Close a mains meter's 45×100 mm base from the front and show 45 mm high through a panel slot. From the centre of the meter's back (x across, y up, z forward):
- Base: end walls to z 37.5, sides set back to x ±21 within y ±45.3 (±45.9 at z 37.5), from z 3.5 up, but over the rail (y −22.6 to 20.7, upper corners bevelled 1.4) only from z 8.8. Barbs 6.6 long, y ±38.7, z 9.1, tips x ±21.8. End hasps x ±12–21.2, to z 41.85; slots 4 wide at x ±15.2, z 38.3–40.4; wire eyes x ±19.3.
- Two covers: ears inside x ±19.9; 1.6 mm pivots, tips x ±18.7, y ±24.4, z 50.7, opening 92°; catch windows x ±6.5, y ±48.7, z 43.6–45.3; sealing wire holes x ±20, y ±47.3. The lower must stay open.
- Front plate 42.1×44.2×2, back z 63.5; leg barbs y ±20.7, z 55.85.
- Front board 41.8×40, underside z 56.05.
- Terminal blocks: tops z 37.3; inner faces y ±34; screws y ±40, pitch 9.5 (four, top) and 6.7 (six), blades 4 and 3.

100 N forward pull; flame-retardant, to 55 °C; 50,000 yearly.

Snaps at every joint call for a tough, flame-retardant plastic, so this is PC-ABS V0, moulded with side and end slides. The skirts are 1.3 mm thick and the deck 1.6 mm. Windows in the skirts take the base's barbs, and the shell's own barbs catch in the hasps. A chute beside them leads the sealing wire out through the eye.

A hinge block 39.4 mm wide fits between each cover's ears. Ramped grooves lead the pivots over a lip that overlaps them by 0.4 mm into 1.8 mm holes, and buttresses stop them backing out when the cover is open. Two sprung arms, 1.1 mm thick, have bumps that catch under the lower cover's ears. Lugs on the deck hold each cover shut.

Screwdriver holes are 1 mm wider than the blades. Ribs inside run down between the poles and keep the terminal blocks on their board. Shelves carry the front board, and the ledge beside it catches the plate's legs. The flanks also have shallow blind slots.

The part in build123d (millimetres):

```python
"""Shell."""

from collections import namedtuple
from math import radians, tan
from build123d import *

SIDE, END, DEPTH = 22.5, 50, 65.5
NOSE = 22.5  # DIN 43880 panel window
DECK_Z = 42
SEAM_Z = 37.5  # the shell butts on the end walls of the base
WALL, SKIRT, EDGE_R, NOSE_CHAMFER = 1.6, 1.3, 0.3, 1.5
DRAFT = 0.5
PLAY = 0.2
LEAN = tan(radians(DRAFT))
INNER_X, INNER_Y, CEILING_Z = SIDE - SKIRT, END - WALL, DECK_Z - WALL
SKIRT_EDGE = [(-45.7, SEAM_Z), (-45.1, 4.3), (-43.3, 3.7), (-23.8, 3.7), (-22.9, 4.4), (-22.8, 7.5), (-21.3, 9),
              (19.4, 9), (20.9, 7.5), (21, 4.4), (21.9, 3.7), (43.3, 3.7), (45.1, 4.3), (45.7, SEAM_Z)]
WINDOW_Y = 38.7
WINDOW_L = 7.2
WINDOW_Z = 8.9
WINDOW_H = 3.6
SLOT_Y, SLOT_Z, SLOT_PITCH, SLOT_L, SLOT_W, SLOT_DEEP = 38.9, 25.8, (2.1, 8.8), 8, 1.5, 0.3
LINE_Y, LINE_Z, LINE_L, LINE_W, LINE_DEEP = 19.3, 50.5, 21, 0.3, 0.15
HASP_X, HASP_PLAY, HASP_BAR_Z, CATCH_X, CATCH_W, CATCH_BARB = (12, 21.2), 0.15, 40.4, 15.2, 4, 0.6
COVER_Z = 52.3
COVER_T = 1.3
EAR_X = 19.9
EAR_R = 1.5
BLOCK_X, BLOCK_Y = EAR_X - PLAY, 26
SEAL_X, SEAL_Y, SEAL = 20, 47.3, 1.4
EYE_X, SEAL_Z = 19.3, SEAM_Z + 0.8
PIVOT_Y = 24.4
PIVOT_Z = 50.7
PIVOT_D = 1.6
PIVOT_IN = 1
PIVOT_SNAP = 0.4
DETENT_X, DETENT_W, DETENT_T, DETENT_Y, DETENT_Z, DETENT_BARB = 6.5, 5, 2.4, 48.4, 43.3, 0.9
STAY_T, STAY_Z, STAY_R, STAY_BUMP = 1.1, 48.7, 1.25, 0.95
RIDGE_X, RIDGE_Y, RIDGE_W, RIDGE_Z = BLOCK_X - STAY_T - 1, 30.8, 5, COVER_Z - COVER_T - PLAY
BUTTRESS_Y = PIVOT_Y + PIVOT_Z - DECK_Z + 0.1
PLATE_T = 2
PLATE_Z = DEPTH - PLATE_T
FLANGE_T = 1.4
LASH = 0.15
SWITCH_H = 4.3
MOUTH_Y = 20.3
BOARD_T = 1.6
FRONT_TOP = PLATE_Z - FLANGE_T - LASH - SWITCH_H
FRONT_Z = FRONT_TOP - BOARD_T
Screw = namedtuple("Screw", "d pitch length head head_h slot blade")
M3, M2 = Screw(3, 0.5, 8, 5.6, 1.8, 0.8, 4), Screw(2, 0.4, 6, 4, 1.3, 0.5, 3)  # ISO 1580 and 2380, for 0.5 and 0.2 N m
POLE_Y = 40
VOLT_PITCH = 9.5
CT_PITCH = 6.7
VOLT_X = [(i - 1.5) * VOLT_PITCH for i in range(4)]
CT_X = [(i - 2.5) * CT_PITCH for i in range(6)]
GAP = 0.3
CARRIER_X = 20.5
CARRIER_BACK = -4.8
LID_T = 1.2
LID_Y = POLE_Y + CARRIER_BACK - LID_T
ENDS = [Rot(0, 0, 0), Rot(0, 0, 180)]
ROWS = list(zip(ENDS, (VOLT_X, CT_X), (M3, M2)))
CUT = Mode.SUBTRACT


def both(half, middle=0):
    return middle - half, middle + half


def turned(plane, end):
    return Plane(end * plane.location)


def block(x, y, z, draft=DRAFT, mode=Mode.ADD, plane=Plane.XY):
    """A block over the ranges x and y at z[0], which narrows toward z[1]."""
    with BuildPart(mode=Mode.PRIVATE) as tapered:
        with BuildSketch():
            Rectangle(x[1] - x[0], y[1] - y[0])
        extrude(amount=abs(z[1] - z[0]), taper=draft)
    foot = Pos(sum(x) / 2, sum(y) / 2, z[0]) * Rot(0 if z[1] > z[0] else 180, 0, 0)
    add(plane * foot * tapered.part, mode=mode)


def prism(plane, points, span, mode=Mode.ADD):
    """A polygon on a plane, extruded over a span of its normal."""
    with BuildSketch(plane.offset(span[0])) as section:
        Polygon(*points, align=None)
    return extrude(section.sketch, span[1] - span[0], dir=plane.z_dir, mode=mode)


def side_edges(part):
    faces = part.faces().sort_by(Axis.X)
    return faces[0].outer_wire().edges() + faces[-1].outer_wire().edges()


def shell_room():
    """The inside of the shell, up to the front board."""
    with BuildPart() as room:
        block(both(INNER_X), both(END + 1), (0, FRONT_Z))
        nose_y = NOSE - 1.5
        for end, poles, _ in ROWS:
            prism(turned(Plane.YZ, end), [(END + 2, SEAM_Z), (INNER_Y, SEAM_Z), (INNER_Y - 0.05, CEILING_Z), (nose_y, CEILING_Z),
                                   (nose_y - 0.15, FRONT_Z), (END + 2, FRONT_Z)], both(SIDE), CUT)
            block(both(BLOCK_X - PIVOT_IN - 1.4), (0, BLOCK_Y - WALL), (CEILING_Z, COVER_Z - WALL), plane=end)  # cores the hinge block
            block(both(RIDGE_X - SKIRT), both(RIDGE_W / 2 - SKIRT, RIDGE_Y), (CEILING_Z, RIDGE_Z - SKIRT), plane=end)  # cores the ridge
            block((INNER_X - 2, SIDE), both(17), (FRONT_Z, FRONT_Z - 1.2), 0, CUT, end)  # shelf for the front board
            for x in both(SEAL_X):  # walls round the sealing wire's passage
                block(both(1.9, x), both(1.9, SEAL_Y), (DECK_Z, SEAM_Z), mode=CUT, plane=end)
            for x in (VOLT_PITCH, SIDE), (-SIDE, -VOLT_PITCH):  # walls behind the hasps
                block(x, (INNER_Y - WALL, END), (DECK_Z, SEAM_Z), mode=CUT, plane=end)
            for left, right in zip(poles, poles[1:]):  # barriers, which also hold the terminal block down
                block(both(0.65, (left + right) / 2), (LID_Y, END), (CEILING_Z, SEAM_Z), mode=CUT, plane=end)
            y, z = LID_Y - PLAY, SEAM_Z - 3
            for x in both(CARRIER_X - 2):  # ramped ribs brace the terminal block's inner face
                block(both(0.65, x), (y - 2.7, y), (CEILING_Z, z), mode=CUT, plane=end)
                prism(turned(Plane.YZ, end), [(y - 1, z), (y, z), (y, z + 1.5)], both(1, x))
    return room.part


def hasp_seats():
    """Notches in the shell's end wall, each with a barb, and with a chute that leads the sealing wire out through the hasp."""
    floor, tip, top = INNER_Y - HASP_PLAY, INNER_Y + CATCH_BARB, HASP_BAR_Z - PLAY
    with BuildPart() as seats:
        for x, z, size in (SEAL_X, DECK_Z, (SEAL + 1, 4.4)), (EYE_X, SEAL_Z + PLAY, (SEAL, PLAY)):
            with BuildSketch(Plane.XY.offset(z)), Locations((x, floor)):
                Rectangle(*size)
        loft()
        block((HASP_X[0] - HASP_PLAY, HASP_X[1] + HASP_PLAY), (floor, END + 1), (SEAM_Z, DECK_Z), 0)
        prism(Plane.YZ, [(floor, SEAL_Z + PLAY), (tip, top - 0.4), (tip, top), (floor, top)], both(CATCH_W / 2 - GAP, CATCH_X), CUT)
        mirror(about=Plane.YZ)
    return seats.part


brow = NOSE - (DEPTH - NOSE_CHAMFER - DECK_Z) * LEAN
front = [(END, SEAM_Z), (END, DECK_Z), (NOSE, DECK_Z), (brow, DEPTH - NOSE_CHAMFER), (brow - NOSE_CHAMFER, DEPTH)]
with BuildPart() as shell:
    with BuildSketch(Plane.YZ) as side:
        Polygon(*SKIRT_EDGE, *front, *[(-y, z) for y, z in front[::-1]], align=None)
        fillet([v for v in side.vertices() if (abs(v.X), v.Y) == (NOSE, DECK_Z)], EAR_R)
    extrude(amount=SIDE, both=True)
    fillet([e for e in side_edges(shell) if e.center().Z > DECK_Z - 0.1], EDGE_R)
    for end in ENDS:
        with BuildPart() as hinge:
            block(both(BLOCK_X + 0.1), (0, BLOCK_Y + 0.1), (DECK_Z, COVER_Z), plane=end)
            fillet(hinge.edges().filter_by(Axis.X).group_by(Axis.Z)[-1], 0.5)
        block(both(RIDGE_X), both(RIDGE_W / 2, RIDGE_Y), (DECK_Z, RIDGE_Z), plane=end)  # backs the cover's face and the stays
        with BuildPart():  # buttresses behind the open cover's ears keep its pivots in
            for x, y in (RIDGE_X, RIDGE_Y), (INNER_X - 0.25, BUTTRESS_Y):
                block((RIDGE_X - SKIRT, x), (y, BUTTRESS_Y + 2), (DECK_Z, RIDGE_Z), plane=end)
            mirror(about=Plane.YZ)
    add(shell_room(), mode=CUT)
    block(both(INNER_X), both(NOSE), (DEPTH, PLATE_Z), 0, CUT)
    block(both(INNER_X), both(MOUTH_Y), (PLATE_Z, FRONT_Z), mode=CUT)
    for end, poles, screw in ROWS:
        flank = turned(Plane.YZ, end).offset(SIDE)
        with BuildSketch(flank):
            with Locations([(y, WINDOW_Z + WINDOW_H / 2) for y in both(WINDOW_Y)]):
                Rectangle(WINDOW_L, WINDOW_H)
        extrude(amount=-2, mode=CUT)
        with BuildSketch(flank):
            with Locations([(y, SLOT_Z) for y in both(SLOT_Y)]), GridLocations(*SLOT_PITCH, 2, 2):
                SlotOverall(SLOT_L, SLOT_W, rotation=90)
        extrude(amount=-SLOT_DEEP, mode=CUT)
        with BuildSketch(flank):
            with Locations([(y, LINE_Z) for y in both(LINE_Y)]):
                Rectangle(LINE_W, LINE_L)
        extrude(amount=-LINE_DEEP, mode=CUT)
        with BuildSketch(flank):  # pivot holes
            with Locations([(y, PIVOT_Z) for y in both(PIVOT_Y)]):
                Circle((PIVOT_D + PLAY) / 2)
        extrude(amount=BLOCK_X - SIDE - PIVOT_IN - 0.4, mode=CUT)
        lip, ramp = BLOCK_X - PIVOT_IN + PIVOT_SNAP, BLOCK_Y - 0.5  # ramped grooves lead the pivots in
        groove = prism(turned(Plane.XY, end), [(EAR_X, PIVOT_Y), (lip, PIVOT_Y), (lip, ramp), (lip - PIVOT_SNAP, ramp + 0.7), (EAR_X, ramp + 0.7)],
                       both((PIVOT_D + PLAY) / 2, PIVOT_Z), CUT)
        mirror(groove, Plane.YZ, CUT)
        with BuildSketch(turned(Plane.XY, end).offset(DECK_Z)):  # screwdriver holes
            with Locations([(x, POLE_Y) for x in poles]):
                Circle(screw.blade / 2 + 0.5)
        extrude(amount=-WALL, mode=CUT)
        add(end * hasp_seats(), mode=CUT)
        y, z = DETENT_Y + DETENT_BARB, DETENT_Z + DETENT_BARB
        for x in both(DETENT_X):  # lugs over which the cover's tab springs
            block(both(DETENT_W / 2, x), (DETENT_Y - DETENT_T, DETENT_Y), (DECK_Z, z + 0.8), plane=end)
            prism(turned(Plane.YZ, end), [(y - 1, z - 1), (y, z), (y, z + 0.3), (y - 1, z + 0.8)], both(DETENT_W / 2 - 0.5, x))
    with BuildPart() as stays:  # two sprung bumps catch under the ears of the open bottom cover
        block((BLOCK_X - STAY_T, BLOCK_X), (1 - BUTTRESS_Y, RIDGE_W / 2 - RIDGE_Y), (DECK_Z, RIDGE_Z))
        block(both(0.4, RIDGE_X), both(0.65, -RIDGE_Y), (DECK_Z, RIDGE_Z))  # stop behind the arm
        with BuildSketch(Plane.YZ.offset(BLOCK_X - 0.1)):
            with Locations((-RIDGE_Y, STAY_Z)):
                Circle(STAY_R)
        extrude(amount=STAY_BUMP, taper=45)
        fillet(stays.faces().sort_by(Axis.X)[-1].edges(), 0.5)
        mirror(about=Plane.YZ)

result = shell.part
```
